Under the middle of a robot's track, a roller presses the belt to the ground. Its fixed axle stands between a hanging strut and the outer side plate. Distances are from the strut's face towards that plate.

- Strut at 0, 25.4 mm thick, and outer plate at 86.6 mm, each with a 6.6 mm hole on the axis.
- Two ball bearings, bore 12 mm, inner rings 18.4 mm in outside diameter, outward faces at 4.0 and 61.2 mm, with a tube between them.
- A loose sleeve, bore 12.1 mm, from 61.2 mm to the plate. The stack must be clamped by the plate's screw.
- Load: the 46 kg robot landing on this roller at 3 g, 1,350 N at 32.6 mm, again and again.
- Always in snow and water.
- Two a year.

A stone under the belt makes this the hardest-hit axle of the track. The strut takes 1,350 x 54 / 86.6 = 842 N and the plate the other 508 N. The load enters the axle through the two bearings, 675 N each at 9.0 and 56.2 mm, so it bends most at the outer one: 508 x 30.4 = 15,400 N mm, or 92 MPa on an 11.98 mm diameter. A stone under the roller's outer end can put nearly the whole load on that bearing, which gives 1,350 x 56.2 / 86.6 x 30.4 = 26,600 N mm and 158 MPa. Aluminium 6061 would survive one such blow, but its fatigue strength is only about 95 MPa. I therefore choose stainless 303, which also machines easily and stands the water.

The axle is 85.8 mm long. A 4 mm collar of 17.46 mm diameter keeps the first bearing off the strut and touches only its inner ring. The rest is turned to 11.98 mm, so that bearings, tube and sleeve slide on.

The outer end stops 0.8 mm short of the plate, which leaves the screw free to clamp the stack. Both ends are tapped M6 to 17 mm. The outer tap ends 7.6 mm short of the outer bearing, so the section there is solid.

The model, in CadQuery:

```python
"""Short axle, along z from the strut's face. The sizes named _X are measured from the robot's middle."""

import cadquery as cq

LEAD = 0.5  # lead-in on bores, spigots and shoulders
SLIP = 0.02  # off a shaft that slides into its bore
TRACK_X = 230
DISC_T = 15.875
STAR_T = 25.4
WHEEL_W = 2 * DISC_T + STAR_T
WHEEL_X = TRACK_X - WHEEL_W / 2
SMALL = (12, 18.4, 32, 10)
OUTER_X = 284
AXLE_D = 17.462
AXLE_TAP = 17
END_GAP = 0.8  # axles and shafts stop so far short, so that their end screws clamp the rings and sleeves
STRUT_X = 172
STRUT_W = 25.4

start = STRUT_X + STRUT_W
shoulder = WHEEL_X - start
length = OUTER_X - END_GAP - start

axle = (
    cq.Workplane("XY")
    .circle(AXLE_D / 2)
    .extrude(shoulder)
    .edges("%CIRCLE")
    .chamfer(LEAD)
)
spigot = (
    cq.Workplane("XY", origin=(0, 0, shoulder))
    .circle((SMALL[0] - SLIP) / 2)
    .extrude(length - shoulder)
    .faces(">Z")
    .edges()
    .chamfer(LEAD)
)
axle = axle.union(spigot)

# tapped holes in both ends
axle = axle.cut(cq.Workplane("XY").circle(6 / 2).extrude(AXLE_TAP))
axle = axle.cut(cq.Workplane("XY", origin=(0, 0, length)).circle(6 / 2).extrude(-AXLE_TAP))

result = axle
```
